The underside of a hanging camera head has a hatch to its control board, and this is the lid. It covers a face of 39 × 72 mm with 4 mm corners and is held by four M2 threads on a 29 × 62 mm rectangle about the same centre, resting on a land at each screw and a 1 mm rim while it squeezes a foam gasket between them. Camera cables hang loose beside it, so nothing on it may catch them, it is seen from below and rained on, and crews take it off for repairs; 30 are needed yearly.

A flat lid is enough, because the casting provides the lands, the rim and the gasket's rebate. I cut it by laser from 5052 sheet, which stands up to weather without paint and polishes well.

The outline repeats the face, 39 × 72 mm with 4 mm corners, so no edge stands out to catch a cable. For the same reason the screws are countersunk. A 4.5 mm countersink for an M2 head goes 1.15 mm deep, and in 2 mm sheet that leaves 0.85 mm of straight hole under the head. In 1 mm sheet the cone would break through. The holes are 2.2 mm, drilled after the laser so that the countersinks sit true on them, with their centres 5 mm from each edge.

CAD program (FreeCAD, mm):

```python
"""Bridge plate."""

import FreeCAD as App
import Part
from FreeCAD import Vector

CLEAR = {1.6: 1.8, 2: 2.2, 2.5: 2.7, 3: 3.4, 4: 4.5}
EDGE_R = 4
BOX_W = 39
BOX_L = 72
PLATE_SCREWS = (29, 62)
PLATE_T = 2
SINK = 4.5  # a 90 degree countersink's diameter


def corners(width, length):
    return [(x * width / 2, y * length / 2) for x in (-1, 1) for y in (-1, 1)]


plate = Part.makeBox(BOX_W, BOX_L, PLATE_T, Vector(-BOX_W / 2, -BOX_L / 2, 0))
upright = [e for e in plate.Edges if e.BoundBox.ZLength > PLATE_T / 2]
plate = plate.makeFillet(EDGE_R, upright)

for x, y in corners(*PLATE_SCREWS):
    hole = Part.makeCylinder(CLEAR[2] / 2, PLATE_T + 1, Vector(x, y, -0.5))
    sink = Part.makeCone(SINK / 2, 0, SINK / 2, Vector(x, y, 0))
    plate = plate.cut(hole).cut(sink)

result = plate
Part.show(result)
```
